Design the final gear of a robot's drive gearbox. It sits on a hexagon shaft, 12.7 mm across flats. With the outer bearing's inner face as zero, a clip ring on the shaft stops the gear at 11.2 mm. Of the bearing, only the inner ring may be touched; it is 19.5 mm across.

The driving gear has 14 teeth, module 1.25, 20 degrees, profile shift +0.3, on a shaft 40 mm away. Its teeth cover everything from 1.1 to 12.7 mm. The ratio is 14:50. The nearest case wall is 36 mm from your axis. Expect 27.8 N m with the motor stalled, 5.2 N m lasting, and up to 416 rpm, in grease. Quantity: two a year.

Fifty teeth with a shift of -0.3 pair with the driver's +0.3 and hold the centres at exactly 40 mm. The tip diameter is then 64.25 mm, 4 mm clear of the case wall.

The toothed disc is 9.5 mm wide and lies wholly within the driver's teeth. Stalled, it takes 27.8 / 0.03125 = 890 N at the pitch circle, after losses. I make it of case-hardened 16MnCr5, so that the teeth resist wear as well as bending.

A boss 19 mm in diameter and 1.6 mm high faces the bearing. It touches only the inner ring and keeps the disc off the rest. A 0.8 mm radius eases the corner at its foot. The other face is flat, for the clip ring. Total length is 11.1 mm, which leaves 0.1 mm of play. The bore is a broached hexagon with 0.18 mm of clearance, so it slides on and needs no key.

CAD program (CadQuery, mm):

```python
"""Output gear. z = 0 is the flat face, against the clip ring and 11.2 mm from the bearing; the boss points to +z, toward the bearing."""

import math
import cadquery as cq

INCH = 25.4
LEAD_IN = 0.4
R8 = (INCH / 2, 1.125 * INCH, 7.94, 19.5, 31.1)
MODULE = 1.25
PRESSURE_ANGLE, BACKLASH = 20, 0.08
LARGE_TEETH = 50
SHIFT = 0.3
GEAR_FACE = 9.5
GEAR_BOSS = 1.6
OUTPUT_BOSS_D = 19
BOSS_ROOT_R = 0.8
OUTPUT_HEX = R8[0]
HEX_PLAY = 0.18
HEX_CORNER = 0.55


def polar(r, degrees):
    return r * math.cos(math.radians(degrees)), r * math.sin(math.radians(degrees))


def tip_radius(teeth, shift):
    return MODULE * (teeth / 2 + 1 + shift)


def gear_outline(teeth, shift):
    """Involute teeth, the first on +x."""
    alpha = math.radians(PRESSURE_ANGLE)
    base, tip, root = MODULE * teeth / 2 * math.cos(alpha), tip_radius(teeth, shift), MODULE * (teeth / 2 - 1.25 + shift)
    at_base = (math.pi / 2 + 2 * shift * math.tan(alpha) - BACKLASH / MODULE) / teeth + math.tan(alpha) - alpha

    def half(r):
        roll = math.acos(min(base / r, 1))
        return math.degrees(at_base - math.tan(roll) + roll)

    low = root + 0.35 * MODULE
    middle = (low + tip) / 2
    foot = half(low) + math.degrees(0.25 * MODULE / root)
    outline = cq.Workplane("XY")
    for k in range(teeth):
        mid = k * 360 / teeth
        start = polar(root, mid - foot)
        outline = outline.lineTo(*start) if k else outline.moveTo(*start)
        outline = (
            outline.lineTo(*polar(low, mid - half(low)))
            .threePointArc(polar(middle, mid - half(middle)), polar(tip, mid - half(tip)))
            .lineTo(*polar(tip, mid + half(tip)))
            .threePointArc(polar(middle, mid + half(middle)), polar(low, mid + half(low)))
            .lineTo(*polar(root, mid + foot))
        )
    return outline.close()


LARGE_TIP = tip_radius(LARGE_TEETH, -SHIFT)

length = GEAR_FACE + GEAR_BOSS
boss_r = OUTPUT_BOSS_D / 2
bore_r = OUTPUT_HEX / 2

# half the section, with a lead-in at both ends of the bore
blank = (
    cq.Workplane("XZ")
    .moveTo(bore_r + LEAD_IN, 0)
    .lineTo(LARGE_TIP, 0)
    .lineTo(LARGE_TIP, GEAR_FACE)
    .lineTo(boss_r + BOSS_ROOT_R, GEAR_FACE)
    .tangentArcPoint((boss_r, GEAR_FACE + BOSS_ROOT_R), relative=False)
    .lineTo(boss_r, length)
    .lineTo(bore_r + LEAD_IN, length)
    .lineTo(bore_r, length - LEAD_IN)
    .lineTo(bore_r, LEAD_IN)
    .close()
    .revolve(360, (0, 0), (0, 1))
)

# a corner points to +x
hex_bore = (
    cq.Workplane("XY")
    .polygon(6, (OUTPUT_HEX + HEX_PLAY) / math.cos(math.radians(30)))
    .extrude(length)
    .edges("|Z")
    .fillet(HEX_CORNER)
)

result = blank.intersect(gear_outline(LARGE_TEETH, -SHIFT).extrude(length)).cut(hex_bore)
```
